Each of 3,000 vacuum capacitors a year is emptied through one small port, which must then be closed for good while still on the pump, keeping 0.13 litres below 1e-6 mbar for life. The port is a 4.2 mm hole, square through the 1.5 mm wall of a copper cone; with the cone's outside as datum, the part seals there, stands 45 mm out to a pump fitting for 6 mm tube, and after closing must fit in a protective cap with a 6.1 mm bore, 6.8 mm deep. It sees a furnace braze at about 800 °C, a bake on the pump, and then air pressure at up to 100 °C.

The port must pass gas during pumping and then close without letting air in. Soft OFHC copper allows this: squeezed hard enough, the clean bore welds to itself cold. The part is turned from 6 mm tube with a 3 mm bore, brazed in, and pinched off after pumping.

A 4.14 mm spigot, 2 mm long, enters the port with 0.06 mm on the diameter for filler. Above it a 6 mm collar, 2 mm high, stops the tube at the right depth and later centres the cap.

Beyond the collar the tube is turned down to 4.2 mm for a length of 9 mm; from there to its end, 45 mm above the cone, it stays at 6 mm for the pump fitting. The waist has a 0.6 mm wall where it is pinched. It flattens to an edge 5.9 mm wide and 1 mm thick, 6.5 mm above the cone, and so fits the cap. At the full 1.5 mm wall, half the mean circumference is already π × 4.5 / 2 = 7.1 mm, too wide for the 6.1 mm bore.

The part in CadQuery (millimetres):

```python
"""Pump tube as it is left after pinching off; it is turned and brazed in open, 45 mm long above the cone (z = 0)."""

import cadquery as cq

BRAZE_GAP = 0.06
PUMP_TUBE_D, PUMP_BORE = 6, 3  # stock tube
PUMP_D, PUMP_IN, PUMP_COLLAR_H, PINCH_Z, PUMP_L = 4.2, 2, 2, 3.5, 6.5


def pinch(d, top, wide, thick):
    """A loft from the round tube at PINCH_Z to a flat ellipse at top."""
    return (
        cq.Workplane("XY", origin=(0, 0, PINCH_Z))
        .circle(d / 2)
        .workplane(offset=top - PINCH_Z)
        .ellipse(wide / 2, thick / 2)
        .loft()
    )


tube = (
    cq.Workplane("XY", origin=(0, 0, -PUMP_IN))
    .circle((PUMP_D - BRAZE_GAP) / 2)
    .extrude(PUMP_IN)
    .faces(">Z")
    .workplane()
    .circle(PUMP_TUBE_D / 2)
    .extrude(PUMP_COLLAR_H)
    .faces(">Z")
    .workplane()
    .circle(PUMP_D / 2)
    .extrude(PINCH_Z - PUMP_COLLAR_H)
    .faces("<Z")
    .workplane()
    .hole(PUMP_BORE)
)

# cold-welded pinch
tube = tube.union(pinch(PUMP_D, PUMP_L, 5.9, 1)).cut(pinch(PUMP_BORE, PUMP_L - 0.8, 4.2, 0.2))

result = tube
```
